Pressing a button must push a rubber washer off its seat, against water pressure. This piece links the two. z = 0 is the top face of the valve body; positions are for the valve shut.

- Guide: a 10 mm bore from z = 23.8 to -6.5, then an 8.5 mm throat down to the seat at -19.1. Four 3.5 mm ports at -10.75 take the water away.
- A rounded lever rib bears on top at z = 31.4 and moves it 6 mm down, wandering 3.2 mm off axis.
- Washer: 12 mm outside, 5 mm bore, 2 mm thick. A cup with an M3 screw holds it from below; the seat should bite it by 0.3 mm.
- Force up to 107 N, water at 8.6 bar and 82 °C.
- The washer must be replaceable by hand.
- No leakage towards the button.

One turned piece of C360 brass, chromed, avoids a screwed-on button that could run out of true or work loose.

The upper part is 9.9 mm across, 0.1 mm under its bore, and ends in a flat top with a 0.8 mm edge radius. The flat, 8.3 mm wide, keeps the wandering rib off the edge. An O-ring groove near its lower end stays inside the bore over the whole stroke.

Below z = 0 the stem narrows to 6 mm, which leaves 28 mm² for water in the throat. A 7.7 mm keeper ends level with the seat. Under it a 5 mm spigot, 1.7 mm long, carries the 2 mm washer, so the cup clamps the rubber by 15% and stops on metal.

The end is tapped M3. A 2.5 mm cross hole takes a pin through the ports, to hold the stem while that screw turns. The stress there is about 8 MPa.

CAD program (CadQuery, mm):

```python
"""Stem. Button, guide, waist and the keeper that clamps the seat washer, in one piece."""

from math import cos, radians, sin
import cadquery as cq

M3 = (3, 0.5, 2.5)
GROOVE_W = 2.1
BREAK, DRILL_POINT = 0.3, 0.3  # a broken edge; a drill's point, in diameters
PIVOT_Z = 9
FIT = 0.1
SEAT_Z = -19.1
GUIDE_BORE = 10
BUTTON_D, BUTTON_R = GUIDE_BORE - FIT, 0.8
STEM_GLAND, STEM_SEAL_Z, STEM_WAIST, KEEPER_D, KEEPER_T = 1.25, 2.5, 6, 7.7, 1.2
STEM_TAP, STEM_DRILL, TOMMY_D, TOMMY_Z = 7.5, 9, 2.5, -6.5
WASHER_BORE = 5
WASHER_T = 2
BITE = 0.3
SWING = 13.5
UNDERSIDE = 17
PAD_X = 28.3
PAD_R = 6
PAD_H = 0.6
WASHER_Z = SEAT_Z + BITE - WASHER_T
PAD_Z = UNDERSIDE - PAD_H + PAD_R
BUTTON_TOP = PIVOT_Z + PAD_X * sin(radians(SWING)) + PAD_Z * cos(radians(SWING)) - PAD_R


def rod(d, z0, z1):
    return cq.Workplane("XY", origin=(0, 0, z0)).circle(d / 2).extrude(z1 - z0)


def groove(root, z0, z1):
    return cq.Workplane("XY", origin=(0, 0, z0)).circle(BUTTON_D).circle(root / 2).extrude(z1 - z0)


def socket(thread, tapped, drilled):
    """A tapped hole from z = 0 up, with the drill's point."""
    major, _, core = thread
    return (
        cq.Workplane("XZ")
        .polyline([
            (0, 0),
            (major / 2, 0),
            (major / 2, tapped),
            (core / 2, tapped),
            (core / 2, drilled),
            (0, drilled + DRILL_POINT * core),
        ])
        .close()
        .revolve(360, (0, 0), (0, 1))
    )


button = (
    rod(BUTTON_D, 0, BUTTON_TOP)
    .faces("<Z").edges().chamfer(BREAK)
    .faces(">Z").edges().fillet(BUTTON_R)
    .cut(groove(GUIDE_BORE - 2 * STEM_GLAND, STEM_SEAL_Z, STEM_SEAL_Z + GROOVE_W))
)

# with the button pressed 4.25 mm, a pin through the guide's ports holds the stem while its screw is turned
tommy = cq.Workplane("XZ", origin=(0, 0, TOMMY_Z)).circle(TOMMY_D / 2).extrude(STEM_WAIST, both=True)

stem = (
    button
    .union(rod(STEM_WAIST, SEAT_Z + KEEPER_T, 0))
    .union(rod(KEEPER_D, SEAT_Z, SEAT_Z + KEEPER_T))
    .union(rod(WASHER_BORE, WASHER_Z, SEAT_Z))
    .cut(socket(M3, STEM_TAP, STEM_DRILL).translate((0, 0, WASHER_Z)))
    .cut(tommy)
)

result = stem
```
